- Vessel for mixing, steam sterilising (121 °C), storing and pouring lab media; 50,000 a year.
- Holds 2000 mL plus 200 mL headroom. At most 150 mm across, 286 mm high, 1.15 kg. Mustn't rock.
- Marks every 100 mL, 500 to 1500 mL, within 10%; they survive brushing and bleach.
- Washer shock: 60 °C.

Heights below are measured down from the rim.

- Closures: GL45 thread, major 44.3 to 45.0 mm, minor 41.6 to 42.3, pitch 4, from 5 to 18 mm. Nothing wider than 45 mm above 24 mm.
- A plug seals in a 30 ±0.2 mm bore at 1.8 mm. A stop rib, 35 mm across and 0.5 wide, presses on the rim with up to 325 N.
- An elastic pouring ring snaps on: bead 37 mm inside at 3.0 mm, foot at 3.3 mm, needing 0.5 mm catch a side and 0.3 mm under its foot. Its top, 36.3 mm inside, stretches about 0.3 mm a side over the rim's edge.

The 60 °C shock calls for low expansion, so the material is borosilicate glass 3.3, blown in a split mould with a threaded neck ring and then annealed.

A body 136 mm across and 260 mm high holds about 2260 mL to the brim. Its wall is 4.3 mm, which keeps the mass near 1 kg. Along the scale the inside is cylindrical, so 100 mL is 7.8 mm of height. Fifteen marks, 400 to 1800 mL, are grooves 0.15 mm deep, impressed hot and filled with fired enamel that the brush can hardly reach. Without figures nobody can tell the 500 mL mark from the 700, so figures 5 mm high, impressed and enamelled like the marks, stand left of the eight long ones, 400 to 1800 mL.

The base is pushed up 2 mm, so the bottle stands on a ring.

The rim is flat where the stop rib lands and rounds into the bore at 2 mm radius to lead the plug in. Outside, the lip tapers from 38 to 37 mm, which stretches the pouring ring on gradually. Below it a groove 0.5 mm deep catches the bead, and the ledge lies 3.6 mm down, 0.3 mm under the ring's foot. The 48 mm collar, for handling the hot glass, stays below the closure zone.

The part in build123d (millimetres):

```python
"""Bottle. It stands on Z = 0, mouth up; the rim, from which the brief measures down, is at Z = 260."""

from math import degrees, pi, radians, sqrt, tan
from build123d import *

THREAD_D = 45
CORE_D = 42.3
BODY_R, HEIGHT = 68, 260
WALL, BASE_WALL = 4.3, 5
PUSH_UP, PUSH_UP_R, STAND_R, BASE_ROUND = 2, 38, 49, 20  # depth of the hollow base
FOOT_R, FOOT_ROUND, HEEL_Z, HEEL_ROUND = 63.5, 11, 27, 120
SHOULDER_Z, SHOULDER_ROUND, CONE_ANGLE = 155.5, 28, 36
STEP_Z, STEP_H, STEP_IN = 167, 2.5, 0.4
NECK_R, NECK_ROUND, COLLAR_R, COLLAR_Z = 21.5, 15, 24, 233
BORE_R, THROAT_R, MOUTH_ROUND = 15, 16.5, 2  # GL45 mouth; the plunger holds the bore to 30 +-0.2
THREAD_TOP, THREAD_LENGTH = HEIGHT - 5, 13
LIP_R, RIM_R, RIM_ROUND, TAPER_H, TAPER_ROUND = 19, 18.5, 0.3, 1.3, 5  # the lip tapers to the rim and leads the ring on
GROOVE, GROOVE_FLANK, GROOVE_ROUND = 0.5, 0.5, 0.4  # catch of the pouring ring
MARKS = range(400, 1801, 100)
LONG_TICK, SHORT_TICK, TICK_R, TICK_DEPTH = 12.5, 7, 0.6, 0.15
FIGURE_H, FIGURE_GAP = 5, 2  # the figures stand left of the long ticks, as deep as these
RING_H = 4
RING_RISE = 0.7
BEAD_Z = 0.3
FOOT_GAP = 0.3
BEAD_R = LIP_R - GROOVE
RING_Z = HEIGHT + RING_RISE - RING_H
SEAT_R = 17.5


def slope(angle):
    return tan(radians(angle))


STEP_R = BODY_R - (STEP_Z - SHOULDER_Z) * slope(CONE_ANGLE)
NECK_Z = STEP_Z + STEP_H + (STEP_R - STEP_IN - NECK_R) / slope(CONE_ANGLE)
ROOM_R = BODY_R - WALL
ROOM_SHOULDER_Z = SHOULDER_Z - WALL * slope(CONE_ANGLE / 2)
THROAT_Z = ROOM_SHOULDER_Z + (ROOM_R - THROAT_R) / slope(CONE_ANGLE)
THREAD_Z = THREAD_TOP - THREAD_LENGTH
LEDGE_Z = RING_Z - FOOT_GAP
CATCH_Z = BEAD_Z + GROOVE_FLANK
OUTSIDE = [
    (0, PUSH_UP), (PUSH_UP_R, PUSH_UP, BASE_ROUND), (STAND_R, 0, BASE_ROUND),  # base
    (FOOT_R, 0, FOOT_ROUND), (BODY_R, HEEL_Z, HEEL_ROUND),  # heel
    (BODY_R, SHOULDER_Z, SHOULDER_ROUND), (STEP_R, STEP_Z, 2), (STEP_R - STEP_IN, STEP_Z + STEP_H, 2),  # shoulder and step
    (NECK_R, NECK_Z, NECK_ROUND), (NECK_R, COLLAR_Z - 2.5, 1),  # neck
    (COLLAR_R, COLLAR_Z - 1, 1.2), (COLLAR_R, COLLAR_Z + 1, 1.5), (CORE_D / 2, COLLAR_Z + 4.5, 2),  # collar
    (CORE_D / 2, THREAD_Z - 1, 0.6), (THREAD_D / 2, THREAD_Z), (THREAD_D / 2, THREAD_TOP), (CORE_D / 2, LEDGE_Z, 1),  # thread
    (BEAD_R, LEDGE_Z, GROOVE_ROUND), (BEAD_R, RING_Z + BEAD_Z, GROOVE_ROUND), (LIP_R, RING_Z + CATCH_Z, GROOVE_ROUND),  # groove
    (LIP_R, HEIGHT - TAPER_H, TAPER_ROUND), (RIM_R, HEIGHT, RIM_ROUND), (0, HEIGHT),  # lip
]
INSIDE = [
    (0, PUSH_UP + BASE_WALL), (PUSH_UP_R, PUSH_UP + BASE_WALL, BASE_ROUND), (STAND_R, BASE_WALL, BASE_ROUND),  # floor
    (FOOT_R - WALL, BASE_WALL, FOOT_ROUND - WALL), (ROOM_R, HEEL_Z, HEEL_ROUND),  # heel
    (ROOM_R, ROOM_SHOULDER_Z, SHOULDER_ROUND - WALL), (THROAT_R, THROAT_Z, NECK_ROUND + WALL),  # shoulder
    (BORE_R, COLLAR_Z, NECK_ROUND), (BORE_R, HEIGHT, MOUTH_ROUND),  # bore
    (SEAT_R, HEIGHT), (SEAT_R, HEIGHT + 1), (0, HEIGHT + 1),  # open mouth
]


def half_section(points):
    with BuildSketch(Plane.XZ) as section:
        Polygon(*[p[:2] for p in points], align=None)
        for r, z, radius in (p for p in points if len(p) == 3):
            fillet(section.vertices().sort_by_distance((r, z, 0))[0], radius)
    return section.sketch


def tick_levels():
    """The height of each mark, from the volume below it."""
    datum = 2 * HEEL_Z  # the room is a plain cylinder from here up
    with BuildPart() as lower_room:
        revolve(half_section(INSIDE), Axis.Z)
        split(bisect_by=Plane.XY.offset(datum), keep=Keep.BOTTOM)
    return [round(datum + (1000 * ml - lower_room.part.volume) / (pi * ROOM_R**2), 1) for ml in MARKS]


def wall_r(z):
    """The outside radius of the body, up into the round of the shoulder."""
    rise = max(z - SHOULDER_Z + SHOULDER_ROUND * slope(CONE_ANGLE / 2), 0)
    return BODY_R - SHOULDER_ROUND + sqrt(SHOULDER_ROUND**2 - rise**2)


def make_tick(length, z):
    r = wall_r(z) + TICK_R - TICK_DEPTH
    with BuildPart() as tick:
        with BuildSketch(Plane.YZ), Locations((-r, z)):
            Circle(TICK_R)
        revolve(axis=Axis.Z, revolution_arc=degrees((length + TICK_R) / r))
        fillet(tick.faces().filter_by(GeomType.PLANE).edges(), TICK_R - 0.1)
    return tick.part


def make_figures(levels):
    """The volume in mL, left of each long tick."""
    type_size = FIGURE_H**2 / Text("0", FIGURE_H).bounding_box().size.Y  # makes the figures FIGURE_H high in any font
    with BuildPart() as figures:
        with BuildSketch(Plane.XZ):
            for ml, z in zip(MARKS, levels):
                if ml % 200 == 0:
                    with Locations((-FIGURE_GAP, z)):
                        Text(str(ml), type_size, align=(Align.MAX, Align.CENTER))
        extrude(amount=BODY_R + 1)
        revolve(half_section([  # the glass below the figures: the body's outline, TICK_DEPTH further in
            (0, HEEL_Z), (BODY_R - TICK_DEPTH, HEEL_Z), (BODY_R - TICK_DEPTH, SHOULDER_Z, SHOULDER_ROUND),
            (STEP_R - TICK_DEPTH, STEP_Z), (0, STEP_Z),
        ]), Axis.Z, mode=Mode.SUBTRACT)
    return figures.part.solids()


levels = tick_levels()
ticks = [make_tick(SHORT_TICK if ml % 200 else LONG_TICK, z) for ml, z in zip(MARKS, levels)]
figures = make_figures(levels)
with BuildPart() as bottle:
    revolve(half_section(OUTSIDE), Axis.Z)
    revolve(half_section(INSIDE), Axis.Z, mode=Mode.SUBTRACT)
    add(ticks, mode=Mode.SUBTRACT)
    add(figures, mode=Mode.SUBTRACT)

result = bottle.part
```
